Two of these stop an air piston softly, one at each end of its stroke; that makes 16,000 a year.

- Seat: a flat face with a round boss. From the face, the boss has a 13.6 mm neck for 0.6 mm, then a 14.2 mm bead up to 1.1 mm. The ring must hold there by itself.
- The opposing metal face arrives 2 mm from the seat. Other metal meets after 0.9 mm more.
- Bore round it: 20 mm at the least.
- Each stop: 0.14 J on top of 314 N of air thrust.
- From rest, 1 bar must start the piston against 8 N of drag, with air supplied round the ring's outside.
- -20 to 80 °C, greased.

Polyurethane of 95 Shore A is stiff enough for this thrust in 2 mm of height, and it moulds with its snap lip in one shot. The lip, 0.6 mm thick and 13.6 mm inside, springs behind the bead.

The ring is 18.4 mm outside. That leaves 0.8 mm all round for air to pass and rubber to bulge. The impact face keeps about 92 mm², so 314 N gives 3.4 MPa. With the impact on top I estimate under 0.6 mm of squeeze, to be tested against the 0.9 mm available.

If the ring sealed flat, the air would have only the 48 mm² outside it: 4.8 N at 1 bar, too little to start. Four round-bottomed notches, 0.9 mm deep across the impact face, let it through to the middle.

The part in FreeCAD (millimetres):

```python
"""Buffer. It lies against its seat at z = 0 and points down, with its impact face at z = -2."""

import FreeCAD as App
import Part
from FreeCAD import Vector

BUFFER_T = 2
BREAK = 0.2  # hidden edges
BUFFER_D = 18.4  # leaves the air a ring to pass, and itself room to bulge
BUFFER_LIP_T = 0.6  # inner lip, which snaps behind a bead
NOTCHES, NOTCH_R = 4, 0.9  # let the air reach the whole piston while it rests on the buffer
BOSS_D = 13.6  # neck of the boss, behind the bead
BEAD_D = 14.2

outer, bore, lip = BUFFER_D / 2, BEAD_D / 2, BOSS_D / 2
points = [(lip + BREAK, 0), (outer, 0), (outer, -BUFFER_T), (bore, -BUFFER_T), (bore, -BUFFER_LIP_T),
          (lip, -BUFFER_LIP_T), (lip, -BREAK), (lip + BREAK, 0)]
profile = Part.Face(Part.makePolygon([Vector(x, 0, z) for x, z in points]))
buffer = profile.revolve(Vector(0, 0, 0), Vector(0, 0, 1), 360)

# Round-bottomed air notches across the impact face
notch = Part.makeCylinder(NOTCH_R, BUFFER_D, Vector(0, 0, -BUFFER_T), Vector(1, 0, 0))
for k in range(NOTCHES):
    buffer = buffer.cut(notch.rotated(Vector(0, 0, 0), Vector(0, 0, 1), (k + 0.5) * 360 / NOTCHES))

result = buffer
Part.show(result)
```
